Design the support for the two outer feet of a quad cane, the pair that stands away from the user.

Take the cane's upright as the axis and the floor as zero height. The feet stand at x = ±88 mm, y = 85.7 mm. Each is a rubber tip with an 11.5 mm socket, 22 mm deep, whose floor is a steel washer 7 mm above the ground. The support hangs under a steel plate with its underside at 62 mm. The plate reaches x = ±48 and y = 49, with 14 mm corner radii. The upright is 18 mm steel tube, ends at a height of 50 mm, and should be touched and joined as well.

When the user leans outward, one foot can carry 400 N. Expect rain, wet floors and kicks. Quantity: 100,000 a year.

One tube can serve both feet, which saves a joint and keeps the pair aligned. It is 12 × 2 mm S355, a stock size. With 70 µm of powder coat it measures 12.14 mm, so the 11.5 mm sockets stretch by about 0.6 mm and grip.

The tube has three bends, all of 31 mm radius, about 2.6 diameters, so one bending tool makes them. The middle bend forms a V in plan, with each arm 43° from the x axis, and the outer side of that bend just touches the upright. The centre line runs at 56 mm, so the tube lies flat against the plate for welding. The end bends turn it straight down to 7 mm, onto the washers. Below them 18 mm of tube is straight; the top 4 mm of the socket follows the start of the bend.

From the plate's rounded corner to the foot is 60 mm. 400 N × 60 mm over 136 mm³ gives about 176 MPa, against a yield of 355.

The part in FreeCAD (millimetres):

```python
"""Long leg."""

from math import cos, radians, sin, tan
import FreeCAD as App
import Part
from FreeCAD import Vector

TIP_FLOOR = 7
PLATE_T = 4
PLATE_TOP = 66
LEG_D = 12  # the stock tube nearest to the 12.7 that 1/2 inch cane tips are sold for
LEG_R, FOOT_X = 31, 88
LEG_WALL = 2
LONG_SPLAY = 43
LEG_Z = PLATE_TOP - PLATE_T - LEG_D / 2
STEM_D = 18


def leg_path(splay):
    """Corners of a leg tube's centre line: a V in plan that touches the stem, with both ends turned down."""
    apex = (STEM_D + LEG_D) / 2 - LEG_R * (1 / cos(radians(splay)) - 1)
    y = apex + FOOT_X * tan(radians(splay))
    return [(-FOOT_X, y, TIP_FLOOR), (-FOOT_X, y, LEG_Z), (0, apex, LEG_Z), (FOOT_X, y, LEG_Z), (FOOT_X, y, TIP_FLOOR)]


def rounded_path(points, radius):
    """Wire through the points, with an arc of the given radius at each inner corner."""
    edges = []
    start = points[0]
    for before, corner, after in zip(points, points[1:], points[2:]):
        a = (before - corner).normalize()
        b = (after - corner).normalize()
        half = a.getAngle(b) / 2
        setback = radius / tan(half)
        arc_start = corner + a * setback
        arc_mid = corner + (a + b).normalize() * (radius / sin(half) - radius)
        arc_end = corner + b * setback
        edges.append(Part.LineSegment(start, arc_start).toShape())
        edges.append(Part.Arc(arc_start, arc_mid, arc_end).toShape())
        start = arc_end
    edges.append(Part.LineSegment(start, points[-1]).toShape())
    return Part.Wire(edges)


corners = [Vector(*p) for p in leg_path(LONG_SPLAY)]
d = LEG_D
wall = LEG_WALL
radius = LEG_R

path = rounded_path(corners, radius)

outer = path.makePipeShell([Part.Wire(Part.makeCircle(d / 2, corners[0]))], True, False)
inner = path.makePipeShell([Part.Wire(Part.makeCircle(d / 2 - wall, corners[0]))], True, False)

result = outer.cut(inner)
Part.show(result)
```
